Design the outer half of a right-hand mecanum wheel, 60 mm across; 4,000 a year. The datum is the wheel's mid-plane, z outward, with angles from the first roller. Nine rollers, 11.4 mm thick in the middle, 8.2 at the ends and 24.6 long, cross that plane at radius 24.3. Their axes lean 45 degrees, anticlockwise going outward as seen from outside. Their 2 mm pins end 14.6 from the rollers' middles and must not show. The inner half brings a D-shaped spigot, 11 across and 1.9 high, its flat 4.4 from the axis at 262 degrees, and takes 2.2 mm screws at radius 11.8, at 82, 202 and 322 degrees. A 31.4 mm hub cap sits at z 7.2; its two legs, 3.7 wide with outer faces at radius 15.5, stand at -8 and 172 degrees and must pry off: their barbs start at z 0.1 and slope out 0.55 mm, at 40 degrees to the leg, to catch under this half at z 0. One roller may carry 49 N, close to its end.

Each pin ends in a lug whose face is 12.5 mm from the roller's middle, 0.2 mm beyond the roller's end. The lug is 3.2 mm thick and its hole only 2.1 mm deep, so the pin stays hidden. If one lug takes the full 49 N, the hole sees 49/(2 x 2.1) = 12 MPa, which suits tough PA6. The hole is 1.95 mm, a press fit.

Star and pockets are moulded, but a straight-opening mould cannot form nine holes at 45 degrees, so these are drilled afterwards in an indexing jig. The pockets leave at least 0.5 mm round the rollers.

A 2 mm web in the middle has a D-shaped hole that centres and clocks the two halves, three screw holes and two slots for the cap's legs. Four short ribs support the cap at z 7.2, and two notches reach 1 mm under its edge for prying.

The model, in CadQuery:

```python
"""Outer flange RH."""

import math
import cadquery as cq

WALL = 2
RIB = 1.2
DRAFT = 1
LEAN = math.tan(math.radians(DRAFT))
WHEEL_R = 30
SMALL_CLEAR_D = 2.5

ROLLERS, ROLLER_ANGLE = 9, 45
ROLLER_R = 5.7
PITCH_R = WHEEL_R - ROLLER_R
PIN_HOLE_D = 1.95
PIN_DEPTH = 2.1
LUG_SEAT = 12.5
LUG_T = 3.2
LUG_R = 2.5
FLANGE_H, RECESS_R, DRUM_R = 12.2, 16.5, 18.2
TOOTH = [(20.9, 5.3, 1), (25.6, 6.4, 2), (27.4, 9.8, 2.6), (25.1, 13.7, 2.5), (19.4, 14.2, 3)]  # x, y, corner radius
PLEAT = [(19.6, 14.2, 9), (14.8, 9.6, 12.3), (12.5, 17.2, 12.3)]
CAP_Z = 7.2
NOTCH_ANGLE = 14
LEG_W = 4
LEG_R = 15.5
NOTCH_OFF, NOTCH_UNDER = 22, 1  # each notch lies so many degrees from a leg, and reaches under the cap
HUB_ANGLE = NOTCH_ANGLE - NOTCH_OFF
SPIGOT_D = 11
SPIGOT_FLAT = 4.4
WHEEL_SCREW_R = 11.8


def facet(a, b, c, inside):
    """The plane through three corners, looking away from a point inside."""
    a, b, c = cq.Vector(a), cq.Vector(b), cq.Vector(c)
    normal = (b - a).cross(c - a).normalized()
    return cq.Plane(a, normal=normal if normal.dot(a - cq.Vector(inside)) > 0 else normal * -1)


def across(a, b, inside):
    """The facet parallel to x through two (y, z) corners."""
    return facet((0, *a), (1, *a), (0, *b), inside)


def trim(body, facets):
    """Cut away all that lies in front of the facets."""
    for plane in facets:
        body = body.cut(cq.Workplane(plane).rect(200, 200).extrude(100))
    return body


def around(body, count=ROLLERS, first=0):
    """Copies of a body, evenly spaced about z."""
    return cq.Workplane().newObject(
        [body.val().rotate(cq.Vector(0, 0, 0), cq.Vector(0, 0, 1), first + k * 360 / count) for k in range(count)]
    )


def post(radius, tip, root):
    """A drafted round core about z, of that radius at the height tip, growing up toward root."""
    height = root - tip
    return cq.Workplane(obj=cq.Solid.makeCone(radius, radius + height * LEAN, height, cq.Vector(0, 0, tip)))


def block(x, size, tip, root, radius=0):
    """A drafted rib, pad or pocket, of that size at the height tip, growing toward root."""
    grow = abs(root - tip) * LEAN
    ends = []
    for z, more in ((tip, 0), (root, grow)):
        end = cq.Sketch().rect(size[0] + 2 * more, size[1] + 2 * more)
        if radius:
            end = end.vertices().fillet(radius + more).reset()
        ends.append(end.moved(cq.Location(cq.Vector(x, 0, z))))
    return cq.Workplane().placeSketch(*ends).loft(ruled=True)


def roller_plane(s=0):
    """Square to a wheel's first roller, s along it; x points away from the wheel's axis."""
    tilt = math.radians(ROLLER_ANGLE)
    y, z = math.sin(tilt), math.cos(tilt)
    return cq.Plane((PITCH_R, s * y, s * z), xDir=(1, 0, 0), normal=(0, y, z))


def roller_rooms():
    """The nine pockets that the rollers turn in, open outward and toward the other flange."""
    sections = []
    for s, radius in ((-20, ROLLER_R + 0.9), (0, ROLLER_R + 0.6), (6, ROLLER_R + 0.25), (LUG_SEAT, ROLLER_R - 0.85)):
        mid = -radius * math.sqrt(0.5)
        sections.append(
            cq.Workplane(roller_plane(s))
            .moveTo(-radius, 0)
            .threePointArc((mid, mid), (0, -radius))
            .lineTo(22, -radius)
            .lineTo(22, 24)
            .lineTo(-radius - 0.8, 24)
            .close()
            .val()
        )
    room = cq.Workplane(obj=cq.Solid.makeLoft(sections, True))
    drum = post(DRUM_R, -2, FLANGE_H)
    root = cq.Workplane(origin=(24, 9, -1)).box(24, 22, FLANGE_H - 1.6, centered=(True, True, False))
    root = trim(root, [roller_plane(LUG_SEAT), across((-2, -1), (5.5, 9.6), (20, 10, 0))]).cut(drum)
    return around(room.union(root))


def star_outline(z):
    """The flange's outline at height z, drawn in by the draft."""
    inset, ring = LEAN * z, []
    for k in range(ROLLERS):
        a = math.radians(k * 360 / ROLLERS)
        ring += [cq.Vector(x * math.cos(a) - y * math.sin(a), x * math.sin(a) + y * math.cos(a), 0) for x, y, _ in TOOTH]
    corners = []  # start, middle and end of each corner's arc
    for k, p in enumerate(ring):
        d, e = (p - ring[k - 1]).normalized(), (ring[(k + 1) % len(ring)] - p).normalized()
        m, n = cq.Vector(-d.y, d.x, 0), cq.Vector(-e.y, e.x, 0)
        corner = p + (m + n) * (inset / (1 + m.dot(n)))
        radius = TOOTH[k % len(TOOTH)][2] - math.copysign(inset, m.cross(n).z)
        half = d.getAngle(e) / 2
        reach = radius * math.tan(half)
        middle = corner + (e - d).normalized() * (radius / math.cos(half) - radius)
        corners.append((corner - d * reach, middle, corner + e * reach))
    last = corners[-1][2]
    outline = cq.Workplane(origin=(0, 0, z)).moveTo(last.x, last.y)
    for start, middle, end in corners:
        outline = outline.lineTo(start.x, start.y).threePointArc((middle.x, middle.y), (end.x, end.y))
    return outline.close().val()


def star_form():
    """A right-hand flange, solid: a star of nine lugs, each with a round boss for its pin, and pleats between them."""
    back = roller_plane(LUG_SEAT + LUG_T)
    boss = cq.Workplane(roller_plane(LUG_SEAT - 1)).circle(LUG_R).extrude(LUG_T + 1)
    pleat = cq.Workplane(origin=(22, 14, 0)).box(26, 26, FLANGE_H + 1, centered=(True, True, False))
    pleat = trim(pleat, [cq.Plane(back.origin, back.xDir, back.zDir * -1), facet(*PLEAT, (20, 14, 30))])
    pleat = pleat.cut(boss.rotate((0, 0, 0), (0, 0, 1), 360 / ROLLERS))
    star = cq.Workplane(obj=cq.Solid.makeLoft([star_outline(0), star_outline(FLANGE_H)], True))
    return star.cut(roller_rooms()).cut(around(pleat))


def spigot(z0, z1, play=0):
    """The D-shaped spigot that centres and clocks the two flanges; its flat looks to -x."""
    flat = cq.Plane((-SPIGOT_FLAT - play, 0, 0), normal=(-1, 0, 0))
    return trim(post(SPIGOT_D / 2 + play, z0, z1), [flat])


def pin_holes(depth):
    """The pin holes in a right-hand flange's lugs, with the drill's point."""
    r = PIN_HOLE_D / 2
    hole = (
        cq.Workplane("XZ")
        .polyline([(0, -1), (r, -1), (r, depth), (0, depth + 0.6 * r)])
        .close()
        .revolve(360, (0, 0, 0), (0, 1, 0))
    )
    return around(cq.Workplane(obj=hole.val().moved(cq.Location(roller_plane(LUG_SEAT)))))


def outer_blank():
    """The right-hand outer flange as moulded. Its middle is laid out with the cap's legs on x."""
    ribs = around(block(RECESS_R - 1.3, (3.4, RIB), CAP_Z, 0), 4, 45)
    notches = around(block(RECESS_R - 0.6, (2.6, LEG_W), CAP_Z - NOTCH_UNDER, FLANGE_H + 1, 0.5), 2, NOTCH_OFF)
    legs = around(block(LEG_R + 0.1 - 1.4, (2.8, LEG_W + 0.6), -0.5, WALL + 0.5), 2)
    screws = (
        cq.Workplane(origin=(0, 0, -1))
        .polarArray(WHEEL_SCREW_R, 90, 360, 3)
        .circle(SMALL_CLEAR_D / 2)
        .extrude(WALL + 2)
    )
    hollow = (
        post(RECESS_R - 0.2, WALL, FLANGE_H + 1)
        .cut(ribs)
        .union(notches)
        .union(legs)
        .union(screws)
        .union(spigot(-1, WALL + 1, 0.06).rotate((0, 0, 0), (0, 0, 1), 90))
    )
    return star_form().cut(hollow.rotate((0, 0, 0), (0, 0, 1), HUB_ANGLE))


result = outer_blank().cut(pin_holes(PIN_DEPTH))
```
